- Joins an air cylinder's piston to its tooling plate.
- Datum: the rod's front end, x = 0, positive toward the piston.
- Plate: locating seat 15.2 mm across and 1.5 mm deep; an M8 bolt reaches 13 mm into the rod.
- Seal and bush: both for a 16 mm rod, running between x = 12 and 72. The seal's free lip is 15.6 mm across and goes on over the front end.
- Piston: front face at x = 73.5, with a 13 mm socket 9.7 mm deep. An O-ring at its bottom must be squeezed to 1.2 mm. An M8 stud comes through from behind, to x = 70.3.
- Loads: 804 N push, 603 N pull, and about 4 kN of tension when the load is stopped.
- Speed 500 mm/s, in greased but sometimes moist air.
- Both threaded joints are tightened against this rod: the plate's bolt to 21.6 N m, the stud to 10 N m.
- 5,000 needed a year.

C45 bright bar is turned, ground to 15.92 mm, hard chromed 0.02 mm a side and polished. The finished 15.96 mm runs freely in the bush, and the chrome resists wear and moisture.

The front 6.5 mm is 15 mm across. It sits in the plate with 0.2 mm of play and passes through the seal's lip. A taper 1.5 mm long then opens the lip to full diameter. Two flats, 13 mm apart and 6 mm long, take a spanner and stay clear of the seal's travel. With the plate on, 4.5 mm of their length is free, so its bolt needs a spanner no more than 4 mm thick.

At the piston end, a 12.96 mm spigot, masked from the chrome, centres the piston. It is 8.5 mm long, which leaves the 1.2 mm that the O-ring needs.

Both ends are tapped M8, 16 mm deep. The tapped spigot is the weakest section: 4,000 N on 82 mm² gives 49 MPa. Tightening the stud adds about 10 N m / (0.2 × 8 mm) = 6,250 N, or 76 MPa. Together that is 125 MPa at worst, well below C45's yield of about 340 MPa.

The model, in FreeCAD:

```python
"""Piston rod, before chroming. Its z is the brief's x: 0 at the front end, positive toward the piston.

ROD_X and PISTON_X count from the cylinder's front face instead.
"""

import FreeCAD as App
import Part
from FreeCAD import Vector
from math import radians, tan

STROKE = 50
EDGE = 0.3  # broken edges
SEAL_SLOPE = 30  # of a hole's lead-in for a seal; the rod's own taper is set by ROD_TAPER_L
FIT = 0.04  # slip fits, off the shaft
CHROME = 0.02  # hard chrome on the rods, a side
DRILL_POINT = 140
TAP_DRILL = {2.5: 2.05, 3: 2.5, 8: 6.8, 12: 10.2}
PLATE_GAP = 10
ROD_SEAT_DEPTH = 1.5
ROD_M = 8
ROD_X = -PLATE_GAP - ROD_SEAT_DEPTH
BUMPER_T = 3.5
COLLAR_FACE = 8.5
PISTON_X = COLLAR_FACE + BUMPER_T + STROKE
ROD_D = 16
PISTON_ROD_D = ROD_D - FIT - 2 * CHROME
ROD_NOSE_D, ROD_NOSE_L, ROD_TAPER_L, ROD_FLATS, ROD_FLATS_L = 15, 6.5, 1.5, 13, 6
ROD_SPIGOT_D, ROD_SPIGOT_L, ROD_THREAD, ROD_DRILL = 13, 8.5, 16, 19
ROD_L = PISTON_X - ROD_X


def point_length(d, angle=DRILL_POINT):
    """Length of a drill's cone."""
    return d / 2 / tan(radians(angle / 2))


def lead_length(size):
    """Length of a seal's lead-in that opens by size a side."""
    return size / tan(radians(SEAL_SLOPE))


def turned(outline):
    """The solid of revolution about the z axis of an outline of (radius, z)."""
    points = [Vector(r, 0, z) for r, z in outline]
    face = Part.Face(Part.makePolygon(points + points[:1]))
    return face.revolve(Vector(0, 0, 0), Vector(0, 0, 1), 360)


def stepped_hole(steps, sink=0.0, point=False, for_seal=False, angle=DRILL_POINT):
    """A hole down from z = 0 through steps of (diameter, depth), with a countersink or a seal's lead-in, and a drill's point."""
    outline, top = [(0, 0), (steps[0][0] / 2 + sink, 0)], lead_length(sink) if for_seal else sink
    for d, depth in steps:
        outline += [(d / 2, -top)] * bool(top) + [(d / 2, -depth)]
        top = depth
    outline.append((0, -top - point * point_length(steps[-1][0], angle)))
    return turned(outline)


def tapped_hole(m, thread, drill):
    return stepped_hole([(m, thread), (TAP_DRILL[m], drill)], EDGE, point=True)


spigot_d, end = ROD_SPIGOT_D - FIT, ROD_L + ROD_SPIGOT_L
rod = turned([(0, 0), (ROD_NOSE_D / 2 - EDGE, 0), (ROD_NOSE_D / 2, EDGE), (ROD_NOSE_D / 2, ROD_NOSE_L),
              (PISTON_ROD_D / 2, ROD_NOSE_L + ROD_TAPER_L), (PISTON_ROD_D / 2, ROD_L), (spigot_d / 2, ROD_L),
              (spigot_d / 2, end - EDGE), (spigot_d / 2 - EDGE, end), (0, end)])

hole = tapped_hole(ROD_M, ROD_THREAD, ROD_DRILL)
rod = rod.cut(hole.rotated(Vector(0, 0, 0), Vector(1, 0, 0), 180))
rod = rod.cut(hole.translated(Vector(0, 0, end)))

for x in (-ROD_FLATS / 2 - ROD_D, ROD_FLATS / 2):  # spanner flats
    rod = rod.cut(Part.makeBox(ROD_D, ROD_D, ROD_FLATS_L, Vector(x, -ROD_D / 2, 0)))

result = rod
Part.show(result)
```
